Two identical plates, 61 mm apart, hold the 35 mm pivot pin of a rocking axle in a driverless lifting vehicle, and each must stand up to 9.5 kN upwards from it. They stand across the frame between steel side plates 330 mm apart, on a 3 mm floor plate with a 40.2 x 11 mm slot on the centre line for each. From that line at the floor plate's top, the pin lies 94 mm up, a plate that keeps the pin in place has M8 screws at ±22 mm, 121.5 mm up, and an electronics tray rests at 144 mm with M5 screws at ±80 mm. Cables need a passage of 70 x 90 mm on each side of the pin. The yearly need is 600.

Both plates must hold one pin in line after welding, so location matters as much as strength. Each is laser-cut from 10 mm S355 and has a 40 mm tab for the slot in the floor plate. The pin's hole is bored to 35.2 mm; a bar through both holes lines the plates up for welding, and the 0.2 mm allows for what is left.

Two windows of 86 x 112 mm pass the cables and leave a solid middle 120 mm wide round the pin. Half the load, 4.75 kN, crosses each window. If the 24 mm strip above took it alone, 4.75 kN x 43 mm = 204 N m would give 213 MPa.

The M8 holes are tapped through the face. The tray's M5 threads go 10 mm deep into the upper edge, which is why that edge lies level with the tray.

The model, in CadQuery:

```python
"""Cheek. The sketch's X and Y are the vehicle's y, across it, and z, up from the ground: the floor plate's top is at Y = 31."""

import math
import cadquery as cq

SIDES = (1, -1)
PITCH = {3: 0.5, 4: 0.7, 5: 0.8, 6: 1, 8: 1.25, 10: 1.5, 12: 1.75, 16: 2}
TAP_DRILL = {3: 2.5, 4: 3.3, 5: 4.2, 6: 5, 8: 6.8, 10: 8.5, 16: 14}


def tan(angle):
    return math.tan(math.radians(angle))


def blind_thread(d, depth):
    """The room of a blind tapped hole with its pilot, mouth at the origin."""
    core, pilot = TAP_DRILL[d] / 2, depth + 2 * PITCH[d]
    return turned([(0, 0), (d / 2, 0), (d / 2, -depth), (core, -depth), (core, -pilot), (0, -pilot - core / tan(70))])


def turned(profile):
    """A solid of revolution about Y from its (radius, y) corners."""
    return cq.Workplane("XY").polyline(profile).close().revolve(360, (0, 0, 0), (0, 1, 0))


GAP = 0.5  # the tab ends so far above the floor plate's underside
FLOOR_Z, FLOOR_T = 28, 3  # base plate
FLOOR_TOP = FLOOR_Z + FLOOR_T
CROSS_Z = 125
PIVOT_BUSH = (35, 39, 26, 47, 2)  # bore, outside, length, flange and wall
WELD_PLAY = 0.2  # round what is welded into a cut hole, and round a pin through two welded plates
KEEPER, KEEPER_SCREWS, KEEPER_DEPTH = (70, 26, 6), 44, 5  # keeper plate of the cross pin
WEB_Y = 165
WEB_TOP = 175
TAB = 40
CHEEK_T, CHEEK_WINDOW = 10, (103, 95, 86, 112)  # cheeks of the cross rocker
TOP_TRAY_THREAD = 10
TOP_TRAY_SCREWS = (80, -80)


def window(x, y, length, width, radius=12):
    return (
        cq.Workplane("XY", origin=(x, y, 0))
        .rect(length, width)
        .extrude(CHEEK_T)
        .edges("|Z")
        .fillet(radius)
    )


def keeper_points(x, z, diameter):
    """A keeper plate's screws over an axle at x, z."""
    return [(x + way * KEEPER_SCREWS / 2, z + diameter / 2 - KEEPER_DEPTH + KEEPER[1] / 2 + 2) for way in SIDES]


def tab(x):
    height = FLOOR_T - GAP
    return cq.Workplane("XY", origin=(x, FLOOR_TOP - height, 0)).box(
        TAB, height, CHEEK_T, centered=(True, False, False)
    )


def cross_plate(top, opening):
    """A plate between the webs, drawn in y and z, with its lower corners cut for the weld."""
    plate = (
        cq.Workplane("XY", origin=(0, FLOOR_TOP, 0))
        .box(2 * WEB_Y, top - FLOOR_TOP, CHEEK_T, centered=(True, False, False))
        .edges("|Z and <Y")
        .chamfer(8)
    )
    for side in SIDES:
        plate = plate.cut(window(side * opening[0], *opening[1:]))
    return plate


part = (
    cross_plate(WEB_TOP, CHEEK_WINDOW)
    .union(tab(0))
    .faces(">Z")
    .workplane(origin=(0, 0, 0))
    .pushPoints([(0, CROSS_Z)])
    .hole(PIVOT_BUSH[0] + WELD_PLAY)
    .faces(">Z")
    .workplane(origin=(0, 0, 0))
    .pushPoints(keeper_points(0, CROSS_Z, PIVOT_BUSH[0]))
    .hole(8)
)
for y in TOP_TRAY_SCREWS:
    part = part.cut(blind_thread(5, TOP_TRAY_THREAD).translate((y, WEB_TOP, CHEEK_T / 2)))

result = part
```
